Compressed air at up to 0.8 MPa reaches a moving carriage through a 12 mm hose with a G1/4 fitting, and must pass a check valve and then a shut-off valve. This block holds both under a beam with an 8 mm T-slot along its underside. The hose arrives from one end of the slot's direction, and the shut-off valve bolts on at the other. That valve brings its own face seal around an 8 mm port, with M5 screws 18 mm below and 26 mm above it; its body is 65 mm high, with the port 39 mm below its top, and fits under the beam. The check valve is a G1/4 cartridge: air enters its 10 mm nose, 27 to 32 mm deep, and leaves around its 8 mm neck. It should be reachable from the front. 60 a year.

The cartridge decides the inside. From the front I bore a G1/4 port, open it to 11.8 mm down to 27 mm, and carry on at 10 mm to a depth of 43 mm. The nose has to close the narrow part, so that the two rooms stay separate. A plain nose in a drilled hole would let air leak back past the valve: the cartridge must carry an O-ring on its nose, and the narrow part must be reamed to 10 H8 down to 34 mm, with its sharp edge at 27 mm broken, before the block is made.

The inlet comes in 13 mm behind the bolt line and meets the nose's room. The outlet leaves 12 mm in front of it, from the room around the neck. The two 8 mm airways thus pass either side of the M8 bolts, with 4.5 and 3.5 mm of wall.

That needs a block 50 mm deep; it is 100 mm long, and 65 mm high like the valve. Bolts 70 mm apart go up into slot nuts. Milling from 6061-T6 bar suits 60 a year, since all the work is in straight holes. The valve's end face stays flat, because the seal sits in the valve.

CAD program (CadQuery, mm):

```python
"""Supply block. In at -x to the check valve's nose; from the room round its neck out to the shut-off valve at +x."""

import cadquery as cq

PITCH = {4: 0.7, 5: 0.8, 6: 1, 8: 1.25, 10: 1.5, 12: 1.75}  # ISO 261 coarse
CLEAR = {4: 4.5, 5: 5.5, 6: 6.6, 8: 9, 10: 11, 12: 13.5, 20: 21, 25: 25.5}  # ISO 273
G14 = 13.16
G14_CORE = 11.8
G14_DEPTH = 8
AIRWAY = 8
SUPPLY = (100, 50, 65)
SUPPLY_PITCH = 70
SUPPLY_V = 26
SUPPLY_IN_Y = 13
SUPPLY_OUT_Y = -12
CHECK_ROOM = 27
CHECK_NOSE_D = 10
SHUTOFF_HOLES_V = (8, 52)


def pair(half):
    return (-half, half)


def drill(body, face, places, d, depth):
    return body.copyWorkplane(face).pushPoints(places).hole(d, depth)


def tap(body, face, places, d, depth):
    """A blind thread, its core drilled three pitches deeper."""
    body = drill(body, face, places, d, depth)
    return drill(body, face, places, round(d - PITCH[d], 1), depth + 3 * PITCH[d])


def port(body, face, places, depth, way=AIRWAY):
    """A G1/4 port and the passage behind it."""
    body = drill(body, face, places, G14, G14_DEPTH)
    body = drill(body, face, places, G14_CORE, G14_DEPTH + 2.2)
    return drill(body, face, places, way, depth)


w, d, h = SUPPLY
top = cq.Workplane("XY", origin=(0, 0, h))
west = cq.Workplane("ZY", origin=(-w / 2, 0, 0))
east = cq.Workplane("YZ", origin=(w / 2, 0, 0))
south = cq.Workplane("XZ", origin=(0, -d / 2, 0))

p = cq.Workplane("XY").box(w, d, h, centered=(True, True, False))
p = drill(p, top, [(x, 0) for x in pair(SUPPLY_PITCH / 2)], CLEAR[8], h)
p = port(p, west, [(SUPPLY_V, SUPPLY_IN_Y)], w / 2)
p = drill(p, east, [(SUPPLY_OUT_Y, SUPPLY_V)], AIRWAY, w / 2)
p = port(p, south, [(0, SUPPLY_V)], d / 2 + SUPPLY_IN_Y + 5, CHECK_NOSE_D)
p = drill(p, south, [(0, SUPPLY_V)], G14_CORE, CHECK_ROOM)
p = tap(p, east, [(SUPPLY_OUT_Y, v) for v in SHUTOFF_HOLES_V], 5, 12)

result = p
```
